Everything that holds a scrambled cable lock shut pushes on this one piece, with 1,500 N along the axis of a zinc tube. Taking the tube's shoulders as z = 0, it sits on a neck cut from a 12.5 mm circle by flats 5.65 mm from the axis at 0° and 180° and 5.2 mm at 270°, with 4.4 mm of the soft tube standing above the shoulders; a turning ring bears on it from below, and the bolt stops on its top outside radius 7.65. Teeth 4.6 mm wide, reaching radius 8.15, must pass it at 90°, the recesses round it are 17.6 mm across, any thickness up to 2 mm will do, and 300,000 a year will be used where rain gets in.

A flat outline can be blanked in one stroke, and steel carries the load in little height. It is C45 strip, 1.52 mm thick, tumbled and zinc plated against rust.

The ring is 17 mm across, 0.3 mm clear of the recesses all round. That leaves at least 2.1 mm of land round the neck for the ring below, and 0.85 mm outside radius 7.65 for the bolt's stop.

The hole follows the neck's three flats with 0.08 mm of play. The flats leave one position only, so the opening for the teeth always faces 90°. That opening is 5.8 mm wide, 0.6 mm more than the teeth on each side, and runs out through the rim, so the piece is an open washer with no separate hole to pierce. The opening's corners are rounded to 0.3 mm. The tube's spare length is riveted down over the top, which saves a fastener.

The part in FreeCAD (millimetres):

```python
"""Retaining ring. A steel washer, open where the teeth pass. The neck's shoulders set its height and its flats the angle."""

import FreeCAD as App
import Part
from FreeCAD import Vector

TUBE_D = 12.5
PASSAGE_W = 5.8
RETAINER_D, RETAINER_T = 17, 1.52  # 16 gauge
NECK_W, NECK_FLAT, NECK_PLAY = 11.3, 5.2, 0.08
CORNER = 0.3


def neck(grow=0):
    """The section of the tube under the retaining ring, which its flats seat and key."""
    width = NECK_W + 2 * grow
    flats = Part.makeBox(width, RETAINER_D, RETAINER_T, Vector(-width / 2, -NECK_FLAT - grow, 0))
    return Part.makeCylinder(TUBE_D / 2 + grow, RETAINER_T).common(flats)


passage = Part.makeBox(PASSAGE_W, RETAINER_D, RETAINER_T, Vector(-PASSAGE_W / 2, 0, 0))
ring = Part.makeCylinder(RETAINER_D / 2, RETAINER_T).cut(neck(NECK_PLAY)).cut(passage).removeSplitter()
corners = [
    e for e in ring.Edges
    if e.BoundBox.ZLength > RETAINER_T / 2 and e.BoundBox.YMin > NECK_FLAT
]
ring = ring.makeFillet(CORNER, corners)

result = ring
Part.show(result)
```
